We need a hanger for the pivot of a sprung drive wheel on a small indoor robot. Two hangers hold each pivot, and a robot has two pivots, so 600 a year.

The pivot is a shoulder bolt of 12 mm diameter whose 80 mm shoulder runs from the outer face of one hanger to the outer face of the other. Between them turns a tube with flanged bushes, 67 mm long over the flanges, with 0.5 mm of play at each end. The bolt's axis lies 20 mm below the underside of a 10 mm steel base plate, which you may cut to suit. Leave the plate's top flush. Stay within 25 mm below the axis, for floor clearance.

Each hanger takes up to 250 N across the bolt and 90 N along it. The two bores must line up so that the arm swings freely. The floor below may be wet.

The bolt and tube leave (80 - 68) / 2 = 6 mm for each hanger, so I cut it from 6 mm S235 by laser. Steel also welds straight to the base plate.

A tenon 34 mm wide and 10 mm high stands in a notch of the plate and ends flush with its top. Shoulders 6 mm wide on each side stop against the underside and set the axis 20 mm below it. The weld then has no height to set.

The sides widen from 39.5 mm at the bolt to 46 mm at the plate, where the push along the bolt bends the hanger most: 90 N x 20 mm on a section modulus of 276 mm³ is 7 MPa. Round the bore, 13.5 mm of steel remains at the sides and 11 mm below. The bottom ends 17 mm below the axis with 15 mm corners.

The 12 mm bore is drilled and reamed only after both hangers are welded, in one pass, because welding would pull finished bores out of line. The welded frame is then painted, with the bores masked, because bare S235 would rust over a wet floor.

The part in CadQuery (millimetres):

```python
"""Pivot lug. Drawn flat about the pivot, with y up and z along the bolt; its tenon stands in a notch of the base plate.

The bore is shown as reamed after welding; the laser leaves it out.
"""

import cadquery as cq

CASTER_H = 70
PLATE_T = 10
PLATE_Z = CASTER_H
FLOOR = PLATE_Z + PLATE_T
PIVOT_Z = 50
PIVOT_D = 12
LUG_T, LUG_R, LUG_SHOULDER = 6, 17, 6

shoulder, top, wide = PLATE_Z - PIVOT_Z, FLOOR - PIVOT_Z, LUG_R + LUG_SHOULDER
half = [(LUG_R, -LUG_R), (wide, shoulder), (LUG_R, shoulder), (LUG_R, top)]
lug = (
    cq.Workplane("XY")
    .polyline([*half, *((-x, y) for x, y in half[::-1])])
    .close()
    .extrude(LUG_T)
    .edges("|Z and <Y")
    .fillet(LUG_R - 2)
    .faces(">Z")
    .workplane(origin=(0, 0, 0))
    .hole(PIVOT_D)
)

result = lug
```
